At each of a toy quadcopter's four motors, one piece ties the rotor cage to the body and fences the rotor from below, so 400,000 are needed a year; it takes 1.5 m falls and a 10 N push on its rim. From the motor's axis, with x outward along the arm and z in mm down from the craft's top, the cage's rim lies at z 10.6, a half circle of 28.5 radius and 2 wide, with pilot holes for 1.2 x 5 screws at 27.7 radius and -90, 0 and 90°, bottoming at z 6.6. The body's pod is 9.8 across at its seam, z 21, where two ears 5.2 wide centre on x 7.9; the upper ear is 1.2 thick, both are bored 3.0 at the narrowest, the lower to z 22.8, and a 1.2 x 5 screw has its head at z 23.8.

Polypropylene lets the ribs give in a crash. Injection moulding suits the shape, with the parting along the rim's flat face and the ribs' centre lines. Five ribs of 1.5 mm run level at z 19.4, then bend up to the rim.

The collar wraps only the outer side of the pod, because the arm leaves on the inner side. It beds the upper ear, and a 2.9 mm peg passes through that ear into the lower one. The ear screw cuts 3.85 mm of thread in the peg, so one screw clamps guard and both body halves. The peg's root continues to z 17.5 to cover the screw's tip. A lip 0.8 mm wide round the ear stops the guard from turning about the peg.

At the rim, three bosses seat the screw heads at z 12.2. That leaves 3.4 mm of each screw for the cage and 0.6 mm free under its tip.

CAD program (CadQuery, mm):

```python
"""Guard."""

import math
import cadquery as cq

RIM_Z = 10.6  # the guards lie on the cage here
SEAM_Z = 21  # the shells meet here
SCREW_SHORT = 5
SOFT_PILOT_D = 0.85
CLEAR_D = 1.4
COUNTERBORE_D = 2.6
PILOT_EXTRA = 0.6  # room under a screw's tip
RIM_R, RIM_W, RIM_H = 28.5, 2, 3.5
BOSS_R, BOSS_D = 27.7, 3.8
BOSS_ANGLES = (-90, 0, 90)
GUARD_BOSS_H, RIM_SEAT_Z = 2.8, 12.2
RIB_D, RIB_Z, RIB_START, RIB_BEND = 1.5, 19.4, 5.6, 4.8
RIB_LONG = (24.6, 28.2)  # knee and end of the ribs that land on the rim
RIB_SHORT = (23, 26.4)  # of those that land on a boss
RIB_ANGLES = (-45, 45)
RIB_SKEWS = (-3.8, 0, 3.8)  # about each boss: the side ribs start from the collar's lugs
COLLAR_Z, COLLAR_R, COLLAR_END_D, COLLAR_GAP = 18.5, 6.3, 2.2, 0.3
LIP_W, LIP_H = 0.8, 0.9
LUG_R, LUG_ANGLE, LUG_D, LUG_H, LUG_HOLE = 6.4, 67, 2.9, 1.1, 1.1
PEG_D, PEG_H, PEG_GAP = 2.9, 1.8, 0.15  # stands in the ears of both shells
PEG_ROOT_D, PEG_ROOT_Z = 2.6, 17.5  # takes the ear screw's tip
PLAY = 0.1
POD_D = 9.8
EAR_X = 7.9
EAR_W = 5.2
EAR_SEAT_Z = 23.8
CANOPY_EAR_T = 1.2  # lies in the guard's collar, so that the ear screw ties both halves of the arm


def lean(height, angle):
    return height * math.tan(math.radians(angle))


def polar(radius, angle):
    return radius * math.cos(math.radians(angle)), radius * math.sin(math.radians(angle))


def level(z):
    return cq.Workplane("XY", origin=(0, 0, z))


def taper(d0, z0, d1, z1, x0=0):
    """A drafted round post between two heights."""
    return cq.Workplane(obj=cq.Solid.makeCone(d0 / 2, d1 / 2, z1 - z0, pnt=cq.Vector(x0, 0, z0)))


def turned(*corners):
    """A solid of revolution about Z through (radius, height) corners."""
    return cq.Workplane("XZ").polyline(corners).close().revolve(360, (0, 0, 0), (0, 1, 0))


def rib(knee, end):
    """A round spoke in the XZ plane, bent at its knee and cut off level with the rim's foot."""
    leg = math.hypot(end - knee, RIM_Z - RIB_Z)
    dx, dz = (end - knee) / leg, (RIM_Z - RIB_Z) / leg
    trim = RIB_BEND * math.tan(math.acos(dx) / 2)
    path = (
        cq.Workplane("XZ")
        .moveTo(RIB_START, RIB_Z)
        .lineTo(knee - trim, RIB_Z)
        .tangentArcPoint((knee + trim * dx, RIB_Z + trim * dz), relative=False)
        .lineTo(end + dx, RIM_Z + dz)  # a little past the rim's foot
    )
    spoke = cq.Workplane(cq.Plane((RIB_START, 0, RIB_Z), (0, 0, 1), (1, 0, 0))).circle(RIB_D / 2).sweep(path)
    return spoke.cut(level(RIM_Z).rect(80, 80).extrude(-10))


def rim_half():
    """Half the height of one lobe's rim, from boss to boss."""
    profile = (
        cq.Sketch()
        .push([(RIM_R, RIM_Z)])
        .ellipse(RIM_W / 2, RIM_H / 2)
        .reset()
        .push([(RIM_R, RIM_Z - RIM_H / 2)])
        .rect(2 * RIM_W, RIM_H, mode="s")
        .reset()
    )
    return (
        cq.Workplane("XZ")
        .placeSketch(profile)
        .revolve(180, (0, 0, 0), (0, 1, 0))
        .rotate((0, 0, 0), (0, 0, 1), -90)
    )


def soft_pilot(seat, mouth, x):
    """The drafted pilot hole in PP for a short screw with its head on that seat."""
    floor = seat - SCREW_SHORT - PILOT_EXTRA
    slope = lean(mouth - floor, 0.6)
    return taper(SOFT_PILOT_D - slope, floor, SOFT_PILOT_D + slope, mouth, x)


def screw_hole(bottom, seat, top):
    return turned(
        (0, bottom),
        (CLEAR_D / 2 - 0.02, bottom),
        (CLEAR_D / 2 + 0.02, seat),
        (COUNTERBORE_D / 2, seat),
        (COUNTERBORE_D / 2 + lean(top - seat, 1), top),
        (0, top),
    )


def ear(more, z, height):
    width = EAR_W + 2 * more
    return level(z).center(EAR_X / 2, 0).slot2D(EAR_X + width, width).extrude(height)


def eared_disc(radius, more, bend, z, height):
    """A disc with an ear, rounded where they meet."""
    return (
        level(z)
        .circle(radius)
        .extrude(height)
        .union(ear(more, z, height))
        .edges("|Z")
        .filter(lambda e: 0 < e.Center().x < EAR_X - 1)
        .fillet(bend)
    )


def make_collar():
    hug = POD_D / 2 + COLLAR_GAP
    height = SEAM_Z - COLLAR_Z
    lugs = [polar(LUG_R, side * LUG_ANGLE) for side in (1, -1)]

    collar = (
        eared_disc(COLLAR_R, PLAY + LIP_W, 1.8, COLLAR_Z, height)
        .cut(level(COLLAR_Z).center(-10, 0).rect(20, 20).extrude(height))
        .union(
            level(COLLAR_Z)
            .pushPoints([(0, side * RIB_START) for side in (1, -1)])
            .circle(COLLAR_END_D / 2)
            .extrude(height)
        )
    )

    # the lip clocks the guard on the ear
    lip = (
        eared_disc(COLLAR_R, PLAY + LIP_W, 1.8, SEAM_Z, LIP_H)
        .cut(eared_disc(COLLAR_R - LIP_W, PLAY, 1.8 + LIP_W, SEAM_Z, LIP_H))
        .intersect(
            level(SEAM_Z)
            .polyline([(0, 0), polar(30, -LUG_ANGLE), polar(30, LUG_ANGLE)])
            .close()
            .extrude(LIP_H)
        )
    )

    return (
        collar.union(lip)
        .union(level(COLLAR_Z).pushPoints(lugs).circle(LUG_D / 2).extrude(height + LUG_H))
        .cut(level(SEAM_Z + LUG_H).pushPoints(lugs).circle(LUG_HOLE / 2).extrude(-2))
        .cut(level(SEAM_Z - 5).circle(hug).extrude(10))
        .union(taper(PEG_ROOT_D - 0.2, PEG_ROOT_Z, PEG_ROOT_D, COLLAR_Z + 0.1, EAR_X))
    )


def make_guard():
    guard = make_collar()
    for angle in RIB_ANGLES:
        guard = guard.union(rib(*RIB_LONG).rotate((0, 0, 0), (0, 0, 1), angle))
    for angle, skew in zip(BOSS_ANGLES, RIB_SKEWS):
        guard = guard.union(
            rib(*RIB_SHORT)
            .rotate((BOSS_R, 0, 0), (BOSS_R, 0, 1), skew)
            .rotate((0, 0, 0), (0, 0, 1), angle)
        )

    guard = (
        guard.cut(ear(PLAY, SEAM_Z - CANOPY_EAR_T, CANOPY_EAR_T + LIP_H))  # bed of the canopy's ear
        .union(taper(PEG_D, SEAM_Z - CANOPY_EAR_T, PEG_D - 0.2, SEAM_Z + PEG_H - PEG_GAP, EAR_X))
        .union(rim_half())
    )

    boss = turned(
        (0, RIM_Z),
        (BOSS_D / 2, RIM_Z),
        (BOSS_D / 2 - 0.05, RIM_Z + GUARD_BOSS_H - 0.15),
        (BOSS_D / 2 - 0.2, RIM_Z + GUARD_BOSS_H),
        (0, RIM_Z + GUARD_BOSS_H),
    )
    hole = screw_hole(RIM_Z - 1, RIM_SEAT_Z, RIM_Z + GUARD_BOSS_H + 3)
    spots = [(*polar(BOSS_R, angle), 0) for angle in BOSS_ANGLES]
    for spot in spots:
        guard = guard.union(boss.translate(spot))
    for spot in spots:
        guard = guard.cut(hole.translate(spot))

    return guard.cut(soft_pilot(EAR_SEAT_Z, SEAM_Z + PEG_H, EAR_X))


result = make_guard()
```
